A hammer's barrel is screwed into its handle, and this piece must stop vibration from unscrewing it; the thread is preloaded to at least 5.1 kN, so the piece carries no steady torque. It is fixed to a sprung steel guard, 1.5 mm thick and 26.65 mm in inside radius when free, by a 3.5 mm hole countersunk to 4.5 mm, and slides rearward with it into two slots that line up, each 8 mm wide with a round end. From the handle's seam, the hole is 14 mm forward and the slots end 4.5 mm forward; the barrel's slot has its floor at radius 19.4 mm and its full depth up to 22.55 mm, the handle's runs from 22.6 to 26.9 mm, and the guard opens 0.25 mm on the radius when fitted. Sand and oily exhaust reach it, and 3,000 are made yearly.

The piece has to fill both slots at once, so it is a block with round ends, 7.85 mm wide and 16 mm long. That leaves 0.15 mm of play across the slots and 0.6 mm at their end, so the guard can go fully home.

It is 6.7 mm high. Its underside clears the barrel's slot by 0.25 mm before the guard opens, and about 2.6 mm still stands in the barrel afterwards. At that height the long edges of its flat top meet the guard's curved inside, which keeps it from rocking.

A stud on top goes through the guard and is riveted into the countersink, flush outside. A head formed beforehand, 4.5 mm across, can't pass the 3.5 mm hole, so the stud is a plain pin, 3.4 mm across and 2.1 mm high. It stands 0.3 mm proud of the guard until it is riveted, which gives it enough metal to fill the hole and the countersink. The stud must spread without cracking, so I mill the key from C45 and leave it unhardened. It is tumbled and blackened against rust. The stud sits 0.9 mm ahead of the block's middle to suit the guard's hole.

The part in CadQuery (millimetres):

```python
"""Lock key, with its stud plain as milled; riveting forms the head in the guard.

The origin is on the stud's axis, at the block's underside; +X points forward and +Z outward.
RIVET_X and NOTCH_X are places from the handle's seam, negative forward.
"""

import cadquery as cq

KEYWAY_W, KEYWAY_FLOOR_R = 8, 19.4
COLLAR_D = 53.8
SKIRT_GRIP = 0.5
SHELL_T = 1.5
SHELL_D = COLLAR_D - SKIRT_GRIP + 2 * SHELL_T
RIVET_X, RIVET_D = -14, 3.5  # the guard's hole
KEY_W, KEY_H, KEY_L, KEY_R, KEY_END_PLAY = KEYWAY_W - 0.15, 6.7, 16, KEYWAY_FLOOR_R + 0.25, 0.6
NOTCH_X = -8.5

KEY_X = NOTCH_X + KEYWAY_W / 2 - KEY_END_PLAY - KEY_L / 2
RIVET_TOP = SHELL_D / 2 - KEY_R  # the guard's outside, where the riveted head ends flush
STUD_D, STUD_H = RIVET_D - 0.1, RIVET_TOP - KEY_H + 0.3  # what stands proud fills the countersink

stud = (
    cq.Workplane("XY")
    .workplane(offset=KEY_H)
    .circle(STUD_D / 2)
    .extrude(STUD_H)
)

key = (
    cq.Workplane("XY")
    .center(RIVET_X - KEY_X, 0)
    .slot2D(KEY_L, KEY_W)
    .extrude(KEY_H)
    .union(stud)
)

result = key
```
